At the tip of each drone arm a motor sits on a carbon tube, and this part joins them. Put the origin where the rotor's axis crosses the tube's, x outward, z up.

The tube is 25 mm outside, ends at x = 23.5 and has a 4 mm hole in its top at x = 0. A lower cap, already designed, grips it from below; its top face is at z = -0.5, and M3 screws rise through it at x = ±17, y = ±18.5. The motor, 68 mm across, stands at z = 17 with four M4 threads on a 32 mm circle, at 45° to the tube. Three wires leave the tube's end and loop up to the motor, out to x = 40.

Full thrust is 88 N with 2.6 N m of torque. Folded for transport, the 13.3 kg machine stands on the outer tips of its six arms, so motor and wires need shielding there. It lives outdoors in spray. 60,000 a year.

Two jobs meet here: holding the motor true, and being the foot of the folded machine. Glass-filled PA6, injection moulded, does both in one piece.

The deck is 3.5 mm thick. Nylon creeps under a tight screw, so its four holes are 6 mm, for steel sleeves that take the preload. Below it three ribs and the inner end wall form the tube's saddle. The outer wall stops the tube and has a 16 mm hole for the wires. A peg enters the tube's hole and sets its angle. The lower edge stops at z = 0.5, which leaves 1 mm to the cap, so the screws clamp the tube. They bite in heat-set inserts.

The guard is an arc of 53 mm radius and 2.6 mm wall on four ribbed spokes. It clears the motor by 16 mm, with the wires inside. A nose reaches 56 mm and carries a sixth of the machine, 22 N. The mould parts under the deck.

The model, in build123d:

```python
"""Motor mount."""

import functools
import math
from build123d import *

ROTOR_R = 645
PIVOT_R = 225
DRAFT = 1
FINE_DRAFT = 0.6
SOCKET_SEAT = 3.5
TUBE_D = 25
TUBE_L = 440
TUBE_FROM = PIVOT_R + SOCKET_SEAT
MOUNT_L, MOUNT_W, MOUNT_WALL, MOUNT_SPLIT, DECK_Z, MOTOR_Z = 52, 37, 2.5, 0.5, 13.5, 17
MOUNT_SCREWS = (17, 18.5)
MOUNT_RIBS = (-17, 0, 17)
MOUNT_BOSS = 9
MOUNT_WIRE_HOLE, SLEEVE_D = 16, 6  # steel sleeves take the motor screws' preload off the nylon deck
GUARD_R, GUARD_WALL, GUARD_SPAN, GUARD_LOW, GUARD_HIGH, SPOKES = 53, 2.6, 98, 10, 24, (-88, -30, 30, 88)
MOTOR_PCD = 32
UP, DOWN = (Align.CENTER, Align.CENTER, Align.MIN), (Align.CENTER, Align.CENTER, Align.MAX)
CUT = Mode.SUBTRACT


def corners(x, y):
    return [(x, y), (-x, y), (-x, -y), (x, -y)]


def shape(points, plane=Plane.XY, radius=0):
    """A closed outline on a plane. A point's third number is its own corner radius."""
    turn = sum(a[0] * b[1] - b[0] * a[1] for a, b in zip(points, [*points[1:], points[0]]))
    with BuildSketch(plane) as sketch:
        Polygon(*[p[:2] for p in (points if turn > 0 else points[::-1])], align=None)
        for p in points:
            if r := (p[2] if len(p) > 2 else radius):
                fillet(sketch.vertices().sort_by_distance((p[0], p[1], 0))[0], r)
    return sketch.sketch


def block(x0, x1, y0, y1, plane=Plane.XY, radius=0):
    return shape([(x0, y0), (x1, y0), (x1, y1), (x0, y1)], plane, radius)


def rod(d, start, end, end_d=None):
    """A cylinder, or a cone to end_d, from one point to another."""
    way = Vector(end) - Vector(start)
    plane = Plane(start, z_dir=way)
    return Solid.make_cone(d / 2, end_d / 2, way.length, plane) if end_d else Solid.make_cylinder(d / 2, way.length, plane)


def insert_hole(mouth, depth):
    """A cored hole for an M3 heat-set insert, which enters from below."""
    return rod(4.02, mouth, Vector(mouth) + (0, 0, depth), 4.02 - 2 * lean(depth, FINE_DRAFT - 0.05))


def lean(depth, angle=DRAFT):
    """What a drafted face loses over a depth."""
    return depth * math.tan(math.radians(angle))


def level(z):
    return Plane.XY.offset(z)


def side(y):
    """The plane along the arm at y, with x and z as its axes."""
    return Plane.XZ.offset(-y)


def mount_plan(z):
    with BuildSketch(level(z)) as plan:
        RectangleRounded(MOUNT_L, MOUNT_W, 3)
        with Locations(*corners(*MOUNT_SCREWS)):
            Circle(MOUNT_BOSS / 2)
    return plan.sketch


def mount_bays():
    """The rooms between the saddle ribs, from and to along the tube."""
    walls = (-MOUNT_L / 2 + MOUNT_WALL / 2, *MOUNT_RIBS, MOUNT_L / 2 - MOUNT_WALL / 2)
    return [(a + MOUNT_WALL / 2, b - MOUNT_WALL / 2) for a, b in zip(walls, walls[1:])]


def tube_way():
    end = TUBE_FROM + TUBE_L - ROTOR_R
    return [rod(TUBE_D, (-40, 0, 0), (end, 0, 0)), rod(MOUNT_WIRE_HOLE, (0, 0, 0), (MOUNT_L / 2 + 1, 0, 0))]


@functools.cache
def make_motor_mount():
    inner = MOUNT_W / 2 - MOUNT_WALL
    with BuildPart() as mount:
        with BuildSketch(Plane.XZ.rotated((0, 0, -GUARD_SPAN))):  # guard
            add(shape([(GUARD_R - 0.3, GUARD_LOW), (GUARD_R, DECK_Z), (GUARD_R - 0.3, GUARD_HIGH, 0.8), (GUARD_R - GUARD_WALL + 0.3, GUARD_HIGH, 0.8), (GUARD_R - GUARD_WALL, DECK_Z), (GUARD_R - GUARD_WALL + 0.3, GUARD_LOW)]))
        revolve(revolution_arc=2 * GUARD_SPAN)
        for way in (1, -1):  # its ends slope down
            extrude(shape([(-10, DECK_Z), (1, GUARD_HIGH + 2), (-10, GUARD_HIGH + 2)], side(way * 45)), 10, dir=(0, way, 0), mode=CUT)
        for a in SPOKES:
            turn = Plane.XY.rotated((0, 0, a))
            extrude(shape([(17, -6), (GUARD_R - 1.5, -3), (GUARD_R - 1.5, 3), (17, 6)], turn.offset(DECK_Z)), 2.5, taper=DRAFT)
            add(spoke_rib().rotate(Axis.Z, a))
        for way, high in ((1, 7), (-1, 3)):  # the nose that the folded machine stands on
            extrude(shape([(GUARD_R - 1.5, -7), (GUARD_R + 3, -2.5), (GUARD_R + 3, 2.5), (GUARD_R - 1.5, 7)], level(DECK_Z)), way * high, taper=3)
        extrude(mount_plan(DECK_Z), MOTOR_Z - DECK_Z, taper=DRAFT)
        extrude(mount_plan(DECK_Z), MOUNT_SPLIT - DECK_Z, taper=DRAFT)
        for a, b in mount_bays():
            extrude(block(a, b, -inner, inner, level(MOUNT_SPLIT)), DECK_Z - MOUNT_SPLIT, taper=FINE_DRAFT, mode=CUT)
        for x, y in corners(*MOUNT_SCREWS):
            add(rod(MOUNT_BOSS - 1, (x, y, MOUNT_SPLIT), (x, y, DECK_Z), MOUNT_BOSS - 0.6))
            add(insert_hole((x, y, MOUNT_SPLIT), DECK_Z - MOUNT_SPLIT), mode=CUT)
        add(tube_way(), mode=CUT)
        add(rod(3.8, (0, 0, DECK_Z), (0, 0, TUBE_D / 2 - 2.5), 3.6))  # peg that clocks the tube
        with PolarLocations(MOTOR_PCD / 2, 4, 45):
            with Locations((0, 0, DECK_Z)):
                Cylinder(SLEEVE_D / 2, 5, align=UP, mode=CUT)
                Cone(4.2, 4, 10, align=DOWN, mode=CUT)
    return mount.part


def spoke_rib():
    with BuildPart() as rib:
        extrude(block(16.5, GUARD_R - 1.5, -1.5, 1.5, level(DECK_Z)), -12, taper=DRAFT)
        extrude(shape([(15, 2), (26, 2), (GUARD_R, GUARD_LOW + 1), (GUARD_R, DECK_Z), (15, DECK_Z)], Plane.XZ), 3, both=True, mode=Mode.INTERSECT)
    return rib.part


result = make_motor_mount()
```
